A pale line marks where each large joint of a robot arm turns, so that people nearby can see it. The ring that makes this line lies in a groove with a floor 149 mm in diameter, between a metal rim 152 mm in diameter and a dark rubber band that starts 1.5 mm from the rim; it goes on from the band's side, over a ridge 150 mm in diameter, has no load but must stay put at 120°/s, from 0 to 50 °C and under splashes, and 2,000 are wanted a year.

Since the ring has to pass a 150 mm ridge and then sit tight on a 149 mm floor, it must stretch. EPDM does that easily and stands up to ageing, water and these temperatures.

The section is a plain rectangle, so the ring is die-cut from pale sheet 1.5 mm thick, which fills the space beside the band exactly. A mould would bring nothing that the sheet does not already have.

Its bore is cut to 145 mm. That is 4 mm under the groove's floor, a stretch of 2.8 %, which holds the ring without adhesive. A bore of 148.4 mm would stretch it by only 0.4 %, which is too little: from 20 to 50 °C EPDM grows by about 0.5 % and the aluminium under it by 0.07 %, so the hot ring would go slack and could creep round. Cut to 145 mm, it is still stretched by about 2.3 % at 50 °C.

Passing the ridge stretches it by 3.4 % for a moment. The outside is cut to 148 mm, 4 mm under the diameter of the rim; once stretched, the ring ends flush with it.

The part in CadQuery (millimetres):

```python
"""Shoulder joint ring. The pale ring between the bright rim and the band of each moving joint; drawn as cut."""

import cadquery as cq

BAND_T = 1.5
RING_GRIP = 2  # off both radii as cut; the stretch holds the ring, hot or cold

neck_r = 76
pale_h = 1.5

inner_r = neck_r - BAND_T - RING_GRIP
outer_r = neck_r - RING_GRIP  # flush with the rim once stretched

result = cq.Workplane("XY").circle(outer_r).circle(inner_r).extrude(pale_h)
```
